Both ends of a linear carriage need a wiper that keeps grease in and dirt off the balls, with very little drag: the whole axis should start with under 0.04 N m. Positions are (width, height) from the middle and the bed.

The carriage slides in a channel 36 wide with its floor at 6.5 and top at 19. Grooves for 3 mm balls run in its walls, centred at (±17.75, 13). Each has a relief at its root, 1 mm high, which reaches 2.4 mm from the ball's centre. An 8 mm ball screw turns at (0, 18.5). Its three grooves have a 7 mm root circle and always cross the wiper at 42, 162 and 282 degrees, seen from outside.

The wiper is held in a 0.9 mm gap between a plastic cap and a steel plate. Through the gap pass 4 mm collars at (±15, 23), 4.6 mm posts at (±14.5, 17.4) and an M3 thread at (10, 23.7). Stay below height 26.7. Mineral grease, 1,800 a year.

Drag decides where the rubber may touch. It presses only where dirt would do harm, in the ball grooves and the screw's grooves, and elsewhere should leave a narrow gap.

Nitrile stands the grease. The seal is laser-cut from 1 mm sheet, which the 0.9 mm gap nips by a tenth. In the channel its edge is cut 0.6 mm off walls and floor, which the nip narrows to about 0.3 mm. At each raceway a round lobe of 1.7 mm radius stands 0.2 mm beyond the ball's outline once the plate is on, and wipes the track. Alone it would stop 0.7 mm short of the relief's bottom and leave dirt a way in. So each lobe has a nib 1 mm high, which then reaches 2.2 mm from the ball's centre and leaves only 0.2 mm.

The hole for the screw is 9.2 mm, 0.6 mm clear of the crests as cut. Three tongues with a 0.8 mm tip radius reach down to the root circle once the plate is on, one in each groove. They work because the grooves always cross the seal at the same angles.

The holes for collars and posts are 0.2 mm larger than what passes through, so they don't push the rubber out of shape when the plate goes on.

The nip decides how far back the edges are cut. Rubber keeps its volume: about 480 mm² squeezed by 0.1 mm gives 48 mm³, of which the play in the holes takes 7. The other 41 mm³ spread some 140 mm of edge, round the outside and the screw, by about 0.3 mm. Gaps cut 0.3 mm wide would close, and the seal would rub on the channel and the crests, so both are cut 0.6 mm wide. The lobes and tongues move as far: cut where they are to end up, the lobes would press 0.5 mm deep instead of 0.2 and the tongues 0.3 mm into the roots, which adds drag. So they too are cut 0.3 mm further back, with the lobes centred at (±17.45, 13), their nibs reaching 1.9 mm from the ball's centre and the tongues' tips on a 7.6 mm circle. The top edge is cut at 26.1, because from the cap's own 26.4 it would spread to the limit of 26.7. Beside each post 0.5 mm of rubber is left, which cap and plate hold between them.

CAD program (FreeCAD, mm):

```python
"""End seal. A wiper that presses on both raceways and into the screw's grooves, drawn as it is cut."""

import FreeCAD as App
import Part
from FreeCAD import Vector

AXIS_Z = 18.5
SIDES = (-1, 1)
CLEAR = {2: 2.4, 2.5: 2.9, 3: 3.4, 4: 4.5}
RAIL_FLOOR = 6.5
CHANNEL_W = 36
BALL_D, BALL_Y, BALL_Z = 3, 17.75, 13
BLOCK_L = 49
BLOCK_W = 38
FLANK_W, HEAD_Z, BLOCK_BOTTOM, BLOCK_BEVEL = 35, 21, 7.3, 1
CAP_T = 7
CAP_TOP = 26.4
SEAL_T = 1
SEAL_LIP, SEAL_GAP = 0.2, 0.3  # with the plate on: into the raceways, and off the screw's crests and the channel's floor and walls
SEAL_SPREAD = 0.3  # the nip moves the free edges so far, so they are cut back by as much
NIB_H, NIB_REACH = 1, 2.2  # into the relief at each raceway's root, from the ball's centre with the plate on
TONGUE_R = 0.8  # a narrow tongue of the seal wipes each groove of the screw
COLLAR_D = 4
COLLAR_PLAY = 0.2
STRIKE_D = 4.6  # a post of the cap, which backs the plate where the carriage meets its end stops
CAP_SCREWS = [(s * 15, 23) for s in SIDES]  # through plate, seal and cap
PORT_Y, PORT_Z, PORT_D = 10, 23.7, 3
SCREW_D = 8
LEAD = 10
STARTS = 3
NUT_BALL_D, NUT_BALL_CIRCLE = 1.2, 8.2  # the screw's own balls, which set the root of its grooves
BUMPER_Y = 14.5
BUMPER_Z = 17.4
BUMPERS = [(s * BUMPER_Y, BUMPER_Z) for s in SIDES]
LOBES = [(s * (BALL_Y - SEAL_SPREAD), BALL_Z) for s in SIDES]


def both_sides(half):
    """A closed outline from its right half."""
    return half + [(-y, z) for y, z in reversed(half)]


def carriage_outline(top, flank=FLANK_W / 2, bottom=BLOCK_BOTTOM):
    """The section that block, caps and seals share: a head over the rail's walls, flanks between them."""
    head = BLOCK_W / 2
    return both_sides([(flank - BLOCK_BEVEL, bottom), (flank, bottom + BLOCK_BEVEL), (flank, HEAD_Z - (head - flank)), (head, HEAD_Z), (head, top)])


def groove_angle(x):
    """Where a groove of the screw lies, so far from the block's middle; there, one lies on top."""
    return 90 + x * 360 / LEAD


def disc(radius, y, z):
    return Part.makeCylinder(radius, SEAL_T, Vector(y, z, 0))


def seal_holes(fixing_hole):
    holes = [disc(fixing_hole / 2, y, z) for y, z in CAP_SCREWS]
    holes.append(disc(CLEAR[PORT_D] / 2, PORT_Y, PORT_Z))
    return holes


def wiper_hole():
    """A gap seal round the screw's crests, which the nip narrows, with a tongue down to the root of each groove."""
    tip = (NUT_BALL_CIRCLE - NUT_BALL_D) / 2 + SEAL_SPREAD
    axis = Vector(0, AXIS_Z, 0)
    hole = disc(SCREW_D / 2 + SEAL_GAP + SEAL_SPREAD, 0, AXIS_Z)
    tongue = disc(TONGUE_R, tip + TONGUE_R, AXIS_Z)
    tongues = [tongue.rotated(axis, Vector(0, 0, 1), i * 360 / STARTS) for i in range(STARTS)]
    return hole.cut(tongues).rotated(axis, Vector(0, 0, 1), groove_angle(BLOCK_L / 2 + CAP_T + SEAL_T / 2))


outline = carriage_outline(CAP_TOP - SEAL_SPREAD, CHANNEL_W / 2 - SEAL_GAP - SEAL_SPREAD, RAIL_FLOOR + SEAL_GAP + SEAL_SPREAD)
points = [Vector(y, z, 0) for y, z in outline]
seal = Part.Face(Part.makePolygon(points + points[:1])).extrude(Vector(0, 0, SEAL_T))

lips = []
for y, z in LOBES:
    lips.append(disc(BALL_D / 2 + SEAL_LIP, y, z))
    lips.append(Part.makeBox(2 * NIB_REACH, NIB_H, SEAL_T, Vector(y - NIB_REACH, z - NIB_H / 2, 0)))
seal = seal.multiFuse(lips).removeSplitter()

seal = seal.cut(wiper_hole())
seal = seal.cut([disc((STRIKE_D + COLLAR_PLAY) / 2, y, z) for y, z in BUMPERS])
seal = seal.cut(seal_holes(COLLAR_D + COLLAR_PLAY))

result = seal
Part.show(result)
```
